The right-hand half of a robot's C-shaped frame: from the body's floor, up behind a leaning screen, and back over an open tray. Heights from the ground; x and y from the middle, y rearward.

- Floor plate: top at 190.6, M5 threads at x -100, y -95 and 148.
- Screen plate, welded on in front: plane leaning back 14 degrees through y -136.5 at height 487.
- Cross members, welded on, reach out to x -85.
- Tray arm, outside, against x -115: M5 screws at (y -136, height 448) and (y -119.3, height 515).
- Top cover: bosses for 3.5 mm screws at y 3.5 and 114.5, resting on and square to a plane that rises 8.7 degrees rearward, 760 high at y = 0; under the rear one lies a 2.5 mm ear of the front shell. The screws come from below.

The tray arm brings 180 N at y 214 and 49 N at y 74. Hidden, dry. 1,500 a year.

One bent tube gives sill, upright and top arm without a joint at the corners, where the moment is high. I take 30 x 20 x 2 mm: 30 fills the width between cross members and tray arm. At the foot of the upright 84 N m / 1,110 mm³ gives 76 MPa. 6061-T4 bears that, and it bends to the 60 mm radius more safely than T6.

The sill ends at y 165 and the arm at 128, both beyond their last screws.

Screws clamp one wall only, so the tube isn't crushed. Each sill screw enters through an 11 mm hole in the top wall and holds the bottom one, through 5.5. The cover's screws enter through 8.5 mm holes underneath and pass 4 mm ones on top. For the tray arm, two countersunk seats in the outer wall take M5 rivet nuts, since 2 mm is too thin to tap.

The part in FreeCAD (millimetres):

```python
"""Right upright. y and z are the robot's; x counts from the tube's own middle, which stands at the robot's x -100."""

import math
import FreeCAD as App
import Part
from FreeCAD import Vector


def sin(degrees):
    return math.sin(math.radians(degrees))


def cos(degrees):
    return math.cos(math.radians(degrees))


def tan(degrees):
    return math.tan(math.radians(degrees))


PLATE = 2.66
CLEAR = {2.2: 2.6, 2.9: 3.4, 3: 3.4, 3.5: 4, 4: 4.5, 5: 5.5}  # clearance holes by screw size
RIVET_NUT = (7, 12, 9)  # M5, countersunk: body, length, head
WHEEL_D = 130
AXLE_Z = WHEEL_D / 2
AXLE_FLATS = 12
TRAVEL = 10
BUFFER_H = 4
SQUEEZE = 0.3
CARRIER_Z = AXLE_Z - AXLE_FLATS / 2 + SQUEEZE
BUSH_FLANGE = (20, 1)
POST_L = 90
FLOOR_TOP = CARRIER_Z - BUSH_FLANGE[1] - TRAVEL - BUFFER_H
DECK_Z = FLOOR_TOP + POST_L
DECK_TOP = DECK_Z + PLATE
SLOT_POST_L = 51
BODY_Z = DECK_TOP + SLOT_POST_L
BODY_TOP = BODY_Z + PLATE
LEAN, FACE_Y, FACE_Z = 14, -165.4, 487  # the middle of the front glass
TOP_SLOPE = 8.7
TUBE_W = 30
TUBE_H = 20
TUBE_WALL = 2
TUBE_BEND = 60
TUBE_DEPTH, ARM_Z, SILL_END, ARM_END = 38, 750, 165, 128  # middle line: behind the glass, at y = 0, and its two ends
SILL_BOLTS, LID_SCREWS, TRAY_BOLTS = (-95, 148), (5, 116), (448, 515)  # y, y and height where the screws' axes cross the middle line


def column_y(z, deep=TUBE_DEPTH):
    return FACE_Y + deep / cos(LEAN) + (z - FACE_Z) * tan(LEAN)


def top_z(y, z):
    return z + y * tan(TOP_SLOPE)


def meeting(line, z):
    """Where a leaning line y(z) meets the top's slope through height z."""
    y = line(z) / (1 - (line(1) - line(0)) * tan(TOP_SLOPE))
    return y, top_z(y, z)


DOWN = Vector(0, 0, -1)
SILL_Z = BODY_TOP + TUBE_H / 2
TUBE_PATH = [(SILL_END, SILL_Z), (column_y(SILL_Z), SILL_Z), meeting(column_y, ARM_Z), (ARM_END, top_z(ARM_END, ARM_Z))]


def bent_bar(path, radius, width, height):
    """A solid bar along (y, z) corners, the first stretch level."""
    points = [Vector(0, y, z) for y, z in path]
    start = points[0]
    corners = [start + Vector(x * width / 2, 0, z * height / 2) for x, z in ((-1, -1), (1, -1), (1, 1), (-1, 1))]
    section = Part.Face(Part.makePolygon(corners + corners[:1]))
    pieces = []
    for before, corner, after in zip(points, points[1:], points[2:]):
        way = (corner - before).normalize()
        next_way = (after - corner).normalize()
        turn = math.degrees(way.getAngle(next_way))
        axis = way.cross(next_way).normalize()
        setback = radius * tan(turn / 2)
        bend_start = corner - way * setback
        centre = bend_start + axis.cross(way) * radius
        pieces.append(section.extrude(bend_start - start))
        section = section.translated(bend_start - start)
        pieces.append(section.revolve(centre, axis, turn))
        section = section.rotated(centre, axis, turn)
        start = corner + next_way * setback
    pieces.append(section.extrude(points[-1] - start))
    return pieces[0].multiFuse(pieces[1:]).removeSplitter()


def upright_holes():
    """Each hole of an upright, the sill's first: where it enters, its direction and its diameter. A screw goes in through the large hole and clamps the far wall only."""
    across_top = Vector(0, -sin(TOP_SLOPE), cos(TOP_SLOPE))
    seats = [*((Vector(0, y, SILL_Z), DOWN, TUBE_H, CLEAR[5], 11) for y in SILL_BOLTS),
             *((Vector(0, y, top_z(y, ARM_Z)), across_top, TUBE_H, CLEAR[3.5], 8.5) for y in LID_SCREWS)]
    return [row for middle, way, size, clear, access in seats
            for row in ((middle - way * (size / 2), way, access), (middle + way * (size / 2), way * -1, clear))]


def rivet_nut_seats(side):
    return [Vector(side * TUBE_W / 2, column_y(z), z) for z in TRAY_BOLTS]


side = -1

outside = bent_bar(TUBE_PATH, TUBE_BEND, TUBE_W, TUBE_H)
inside = bent_bar(TUBE_PATH, TUBE_BEND, TUBE_W - 2 * TUBE_WALL, TUBE_H - 2 * TUBE_WALL)
tube = outside.cut(inside)

for point, way, diameter in upright_holes():
    tube = tube.cut(Part.makeCylinder(diameter / 2, TUBE_WALL + 1, point, way))

inward = Vector(-side, 0, 0)
body_r, head_r = RIVET_NUT[0] / 2, RIVET_NUT[2] / 2
for point in rivet_nut_seats(side):
    tube = tube.cut(Part.makeCylinder(body_r, TUBE_WALL + 1, point, inward))
    tube = tube.cut(Part.makeCone(head_r, body_r, head_r - body_r, point, inward))  # 90 degree countersink

result = tube.removeSplitter()
Part.show(result)
```
